- Hangs a spray head's tube under a cover plate on a drone's arm. 600 a year.
- Datum: underside of the cover, on the tube's axis.
- Cover: 2 mm thick, with two holes for M3 × 6 screws driven from above, 12.5 mm either side of the axis.
- A rubber sleeve, 13 mm across, comes down from the cover's centre for 5 mm; a cable runs through it into the tube.
- Tube: 16 mm outside, 14 mm inside, hanging straight down, its end 5 mm below the cover.
- Room: the nearest screw heads on the cover start 17 mm from the axis.
- Load: a head of about 0.2 kg, centred 170 mm below. In the van the arm stands upright and the head sticks out sideways; allow 3 g for bumps, so 1 N m, about the line of the two screws.
- Crop spray and washing.

The worst load comes on the road: 1 N m prising the flange off the cover about its edge. With a 32 mm flange the lever is 16 mm, so the two screws share 1,000 / 16 = 62 N. The flange can't be much wider, because other screw heads start 17 mm from the axis.

It is turned, bored and parted off from 6061-T6 in one chucking, so the tube hangs square to the flange. The flange is 5 mm thick: the M3 × 6 screws reach 4 mm into its threads and don't come out below.

Below it a 20 mm neck takes the tube in a 16.2 mm bore, 15 mm deep. The 0.1 mm gap all round is for adhesive, and a chamfer at the mouth leads the tube in.

At the top the bore narrows to 13.5 mm. The tube stops against this step, which sets its height, and the rubber sleeve fits inside, so the cable never touches metal there.

The model, in CadQuery:

```python
"""Rod holder."""

import cadquery as cq

LEAD_IN = 0.5
LEG_PLAY = 0.2
ROD_D = 16
HOLDER_D, HOLDER_T, HOLDER_NECK_D, HOLDER_H, HOLDER_SCREW_Y, HOLDER_WAY = 32, 5, 20, 20, 12.5, 13.5


def spin(profile):
    """Revolves a profile of (radius, z) about the z axis."""
    return cq.Workplane("XZ").polyline(profile).close().revolve(360, (0, 0, 0), (0, 1, 0))


ROD_BORE_R = (ROD_D + LEG_PLAY) / 2
HOLDER_OUTSIDE = (
    (HOLDER_NECK_D / 2 - LEAD_IN, -HOLDER_H),
    (HOLDER_NECK_D / 2, LEAD_IN - HOLDER_H),
    (HOLDER_NECK_D / 2, -HOLDER_T),
    (HOLDER_D / 2, -HOLDER_T),
    (HOLDER_D / 2, 0),
)
HOLDER_INSIDE = (
    (HOLDER_WAY / 2, 0),
    (HOLDER_WAY / 2, -HOLDER_T),
    (ROD_BORE_R, -HOLDER_T),
    (ROD_BORE_R, LEAD_IN - HOLDER_H),
    (ROD_BORE_R + LEAD_IN, -HOLDER_H),
)

result = (
    spin(HOLDER_OUTSIDE + HOLDER_INSIDE)
    .faces(">Z")
    .workplane(origin=(0, 0, 0))
    .pushPoints([(0, -HOLDER_SCREW_Y), (0, HOLDER_SCREW_Y)])
    .hole(3, HOLDER_T)
)
```
